- Roof at the rear of a desktop CNC router. It keeps the two side walls upright and apart; a stalled carriage pushes one of them outward with about 55 N at roof height.
- Datum: x from the middle, y from the machine's front face, z from the table.
- Side walls: x 163 to 175 on each side, top edges at z 372 from y 276. Each has a tab up to z 384, from y 288 to 327.
- Back wall: y 348 to 360, top edge at z 372 between x ±87.5, with tabs up to z 384 just outside that.
- The spindle's lead needs the space ahead of y 260.
- A closed electronics bay may later be built beneath, behind y 284; its warm air must get out.
- It must come off with a screwdriver.
- Indoors, wood dust; 20 a year.

55 N is little for a sheet loaded in its own plane, so the joints matter more than the section. I rout it from 12 mm plywood, flush with the tabs, in one set-up.

At the front, two ears make it the full 350 mm wide and sit on the side walls. Behind them it narrows to 326 mm and fits between the tabs. A 175 mm tongue at the rear lies on the back wall between that wall's tabs. Wood thus stops it sideways and to the rear; four screws hold it down, and the two in the ears keep the side walls from spreading. Round reliefs clear the inside corners for square mates.

The rear screws sit in recesses 3 mm deep, so a 25 mm screw reaches 16 mm into the wall's edge.

Three groups of seven slots, 60 x 3 mm, give about 37 cm² for air. The strips between them are 3 mm wide.

The model, in CadQuery:

```python
"""Top panel. x and y are the machine's; its underside is at z = 0 here, and at z 372 in the machine."""

from math import sqrt
import cadquery as cq

PLY = 12
CORNER = 2.2  # inside corners and dog-bone reliefs, for a 4 mm cutter
ROUND = 3  # rounded outside corners
GROOVE = 3
CLEAR_M3 = 3.4
SINK = 6
WIDTH = 350
DEPTH = 360
OUTER = WIDTH / 2
INNER = WIDTH / 2 - PLY
REAR = DEPTH - PLY
SEAM = OUTER - PLY / 2
TOP_FRONT, SIDE_TAB = 276, (288, 314, 327)
BACK_TAB = (87.5, 128, 138)
EAR_Y = (TOP_FRONT + SIDE_TAB[0]) / 2
TOP_SCREW_X, TOP_RECESS, TOP_RECESS_DEPTH = WIDTH / 6, 6.6, 3
TOP_SCREWS = [(x, EAR_Y) for x in (-SEAM, SEAM)] + [(x, DEPTH - PLY / 2) for x in (-TOP_SCREW_X, TOP_SCREW_X)]
VENT_LENGTH, VENT_PITCH, VENT_Y = 60, 6, 316
SIDES = (-1, 1)


def dogbones(*corners):
    """Centres of the reliefs at inside corners (x, y, dx, dy); dx and dy point into the open."""
    step = CORNER / sqrt(2) - 0.05
    return [(x + dx * step, y + dy * step) for x, y, dx, dy in corners]


top = (
    cq.Workplane("XY")
    .moveTo(0, TOP_FRONT)
    .lineTo(OUTER - ROUND, TOP_FRONT)
    .tangentArcPoint((OUTER, TOP_FRONT + ROUND), relative=False)
    .lineTo(OUTER, SIDE_TAB[0])
    .lineTo(INNER, SIDE_TAB[0])
    .lineTo(INNER, REAR - ROUND)
    .tangentArcPoint((INNER - ROUND, REAR), relative=False)
    .lineTo(BACK_TAB[0], REAR)
    .lineTo(BACK_TAB[0], DEPTH)
    .lineTo(0, DEPTH)
    .mirrorY()
    .extrude(PLY)
)
top = (
    top.faces(">Z").workplane(origin=(0, 0, PLY))
    .pushPoints(dogbones(*[(side * x, y, side, 1) for side in SIDES for x, y in ((INNER, SIDE_TAB[0]), (BACK_TAB[0], REAR))]))
    .circle(CORNER)
    .cutThruAll()
)
top = (
    top.faces(">Z").workplane(origin=(0, VENT_Y, PLY))
    .rarray(WIDTH / 3, VENT_PITCH, 3, 7)
    .slot2D(VENT_LENGTH, GROOVE)
    .cutThruAll()
)
top = (
    top.faces(">Z").workplane(origin=(0, 0, PLY))
    .pushPoints([(x, y + PLY / 2) for x, y in TOP_SCREWS[2:]])
    .slot2D(PLY + TOP_RECESS, TOP_RECESS, 90)
    .cutBlind(-TOP_RECESS_DEPTH)
)
top = (
    top.faces(">Z").workplane(origin=(0, 0, PLY))
    .pushPoints(TOP_SCREWS[:2])
    .cskHole(CLEAR_M3, SINK, 90)
)
top = (
    top.faces(">Z").workplane(offset=-TOP_RECESS_DEPTH, origin=(0, 0, PLY))
    .pushPoints(TOP_SCREWS[2:])
    .cskHole(CLEAR_M3, SINK, 90)
)

result = top
```
